Design the holder for the outer bearing of a track drive shaft. It bolts to the outside of an 8 mm frame plate; distances are from that plate's outer face, outward positive.

- Plate: bore 90.06 mm, six M8 threads on a 130 mm circle.
- Bearing 6206-2RS (62 outside, 16 wide, a rubber seal on each side) lies from -12 to +4 mm. It goes in from outside, after the shaft.
- A cap closes the outside. Its 4 mm spigot enters behind the bearing; its flange is 90 mm across, with four M5 screws on a 76 mm circle.
- The shaft's 38 mm collar turns just inboard and must be able to come out.
- The rubber belt passes round the shaft's axis at a radius of 85 mm.
- Radial load 1.7 kN; mud and water.
- 40 a year.

Everything here is round about one axis, so I turn it from 6061 bar. The bearing seat and the locating spigot must run true to each other. On the seat, 1.7 kN makes 1,700 / (62 x 16) = 1.7 MPa, so aluminium is enough.

A 90 mm spigot, 16 mm long, centres the part in the plate and surrounds most of the bearing. The seat is 20 mm deep: 16 for the bearing and 4 for the cap's spigot. A 4 mm lip stops the bearing inboard; its opening, 40 mm at the narrowest, lets the 38 mm collar out.

The flange is 156 mm across and 8 thick, which leaves 7 mm to the belt. Six 9 mm holes take the M8 screws. The four M5 threads are 13 mm deep and run into the spigot's 14 mm wall, where there is more metal than in the flange alone. Powder coating protects the outside.

The lip also shields the bearing from mud. A plain 54 mm opening would leave 8 mm all round the collar, and grit packed in there wears the bearing's rubber seal. So the inboard 3 mm of the lip closes to 40 mm, which leaves 1 mm all round the collar; the 1 mm next to the bearing is 54 mm wide, clear of the inner ring. Water and fine silt can still pass the gap, and the bearing's own seal has to stop them.

The part in OpenSCAD (millimetres):

```openscad
// Outer housing.

$fn = 96;
eps = 0.01;

TRACK_Y = 422;
PLATE_T = 8;
FRAME_INSIDE = 120;
FRAME_OUT = TRACK_Y + FRAME_INSIDE / 2 + PLATE_T;
FIT = 0.01;  // interference of the bearing seats: k6 journals, N7 bores
BEARING = [30, 62, 16];  // 6206, DIN 625: bore, outside, width
HOUSING_D = 156;
HOUSING_BOLT_R = 65;
SPIGOT_D = 90;
DISC_T = 8;
CAP_BOLT_R = 38;
CAP_SPIGOT = 4;
COLLAR_D = 38;
// the lip closes round the shaft's collar to shield the bearing's seal from grit, and stands clear of the inner ring
COLLAR_GAP = 1;
SEAL_GAP = 1;
PITCH = 0.8;  // M5, ISO 261 coarse
TAP_DRILL = 4.2;  // M5
CLEAR = 9;  // M8

SEAT = (BEARING[1] - FIT) / 2;
BEARING_W = BEARING[2];
OUTER_BEARING_Y = FRAME_OUT + DISC_T - CAP_SPIGOT - BEARING_W;
SEAT_Z = OUTER_BEARING_Y - FRAME_OUT;

OUTER_HOUSING = [
    [COLLAR_D / 2 + COLLAR_GAP, -16],
    [SPIGOT_D / 2, -16],
    [SPIGOT_D / 2, 0],
    [HOUSING_D / 2, 0],
    [HOUSING_D / 2, DISC_T],
    [SEAT, DISC_T],
    [SEAT, SEAT_Z],
    [27, SEAT_Z],
    [27, SEAT_Z - SEAL_GAP],
    [COLLAR_D / 2 + COLLAR_GAP, SEAT_Z - SEAL_GAP]
];

function unit(v) = v / norm(v);

// A half section (radius, height), anticlockwise, with its outside corners chamfered.
function broken(corners, size = 0.5) = let (n = len(corners)) [
    for (i = [0 : n - 1])
        let (
            corner = corners[i],
            a = corners[(i + n - 1) % n] - corner,
            b = corners[(i + 1) % n] - corner
        )
        each cross(b, a) > 0
            ? [corner + size * unit(a), corner + size * unit(b)]
            : [corner]
];

module ring(radius, count, start = 0) {
    for (k = [0 : count - 1])
        rotate([0, 0, start + 360 * k / count])
            translate([radius, 0, 0])
                children();
}

// A through hole, down from z = 0.
module clear_hole(d, depth) {
    translate([0, 0, -depth - eps])
        cylinder(d = d, h = depth + 2 * eps);
}

// A blind tapped hole, down from z = 0; it ends in the drill's point.
module tapped(size, depth) {
    r = TAP_DRILL / 2;
    drilled = depth + 3 * PITCH;
    rotate_extrude()
        polygon([
            [0, eps],
            [0, -drilled - 0.6 * r],
            [r, -drilled],
            [r, -depth],
            [size / 2, -depth],
            [size / 2, eps]
        ]);
}

difference() {
    rotate_extrude($fn = 288)
        polygon(broken(OUTER_HOUSING));

    translate([0, 0, DISC_T]) {
        ring(HOUSING_BOLT_R, 6) clear_hole(CLEAR, DISC_T);
        ring(CAP_BOLT_R, 4, 45) tapped(5, 13);
    }
}
```
